Please design the cover over the electronics bay of a small digging rover. The team wants to read the boards' lights without opening it, and somebody will lean a hand on it, say 100 N.

It lies on a frame of 25 mm T-slot bars. With x forward from the frame's middle, the cross bars are centred at x = 8 and 258 and the side rails at y = ±125; all take M5 screws in slot nuts. The frame is 275 mm wide. The next covers end at x = -13 behind and start at x = 266.5 in front. Air must pass through a slot 16 x 176 mm, centred at x = -12.5 and shared with the rear cover; a filter lies under it. Dust and sun, up to 30 degrees of warming. One a year.

The lights must show and a hand may press on it, so the lid is clear polycarbonate, routed from flat sheet. Plain sheet yellows in the sun, so it must be a UV-protected grade, with a protected face up.

The bars leave an opening of 225 x 225 mm. With 100 N in the middle, a 5 mm sheet sags about 2 mm, taking its edges as simply supported; 3 mm would sag about 5, and only because so thin a sheet also stretches: by bending alone it would be nearly 10.

The lid runs from x = -12 to 265.5, so each joint has a 1 mm gap and lies over the filter or on a bar. It is 273 mm wide. Half of the air slot is a notch in the rear edge, 7.5 mm deep and 176 wide, with rounded corners; it ends flush with the cross bar's face.

Nine screws hold it: three along each rail and three on the rear bar. Their holes are 6 mm for M5. Over the 225 mm between the end screws, the plastic grows about 0.3 mm more than the aluminium in 30 degrees, and the holes allow for that.

The part in CadQuery (millimetres):

```python
"""Front lid."""

import cadquery as cq

SIDES = (-1, 1)  # right, left
BAR = 25
FRAME_L = 1000
FRAME_W = 275
END_X = FRAME_L / 2
SIDE_Y = FRAME_W / 2
RAIL_Y = SIDE_Y - BAR / 2
MEMBER_X, MAST_X = END_X - BAR / 2, 333
MEMBER_XS = (-MEMBER_X, -33, 8, 258, MAST_X, MEMBER_X)
LID_T = 5
PANE_GAP = 0.5
PANE_HOLE = 6
PANEL_R = 2
LID_JOINT, DECK_JOINT, VENT = -12.5, 266, (16, 176)  # the next cover in front, the deck, meets this lid on a cross bar
COVER_Y = SIDE_Y - 1  # 1 mm short of the frame's side, as room to grow
FRONT_LID_HOLES = [(x, s * RAIL_Y) for x in (25, 145, 250) for s in SIDES]
LID_MEMBER_HOLES = [(MEMBER_XS[2], y) for y in (-100, 0, 100)]

x0 = LID_JOINT + PANE_GAP
x1 = DECK_JOINT - PANE_GAP
screw_holes = FRONT_LID_HOLES + LID_MEMBER_HOLES

vent = (
    cq.Workplane("XY", origin=(LID_JOINT, 0, 0))
    .rect(*VENT)
    .extrude(LID_T)
    .edges("|Z")
    .fillet(4)
)

result = (
    cq.Workplane("XY", origin=(x0, 0, 0))
    .box(x1 - x0, 2 * COVER_Y, LID_T, centered=(False, True, False))
    .edges("|Z")
    .fillet(PANEL_R)
    .cut(vent)
    .faces(">Z")
    .workplane(origin=(0, 0, 0))
    .pushPoints(screw_holes)
    .hole(PANE_HOLE)
)
```
